A robot is lifted by two tubes for a truck's tines, one on each side of its turret. Each tube stands off the turret on two short square-cut spacers. You are designing the foot that joins a spacer to the turret.

From the foot's centre: the turret offers a milled upright pad, 132 wide and 80 high, with two M12 threads at 47.5 left and right. The spacer is a steel hollow section, 40 wide, 60 high and 5 thick, welded on at the centre. Its other end is closed by the tube. The finished frame is later heated to about 200 °C.

The arm weighs 680 kg. Assume that two of the four feet carry it all, 3.3 kN each, acting upward 152 mm out from the pad. 800 a year.

The lift tips the foot with 3.3 x 0.152 = 0.5 kN m. It pivots on its upper edge, 39 mm above the screws, so the two screws share 13 kN, or 6.5 kN each.

Between the spacer's side and a screw lie 27.5 mm, where the plate bends with 180 N m. At 12 mm thick and 78 high that is 96 MPa. An 8 mm plate would see 215, almost the yield of S235.

The outline is 130 x 78 with 8 mm corners, just inside the pad. Two 13.5 mm holes at 47.5 leave 18 mm between an M12 head and the spacer, enough for the weld and a key. A third hole in the middle vents the spacer, which would otherwise be a sealed box in the oven.

S235 welds well, and a flat plate with three holes comes off the laser ready to use.

The part in CadQuery (millimetres):

```python
"""Fork plate."""

import cadquery as cq

CLEARANCE = {3: 3.4, 4: 4.5, 5: 5.5, 6: 6.6, 8: 9, 10: 11, 12: 13.5, 16: 17.5}
FORK_PLATE = (130, 78, 12)
FORK_SCREW_SPAN = 95


def pair(span):
    return (-span / 2, 0), (span / 2, 0)


CENTRE = ((0, 0),)

length, width, thickness = FORK_PLATE

result = (
    cq.Workplane("XY")
    .box(length, width, thickness, centered=(True, True, False))
    .edges("|Z")
    .fillet(8)
    .faces(">Z")
    .workplane(origin=(0, 0, thickness))
    .pushPoints(pair(FORK_SCREW_SPAN) + CENTRE)  # the middle one vents the spacer
    .hole(CLEARANCE[12])
)
```
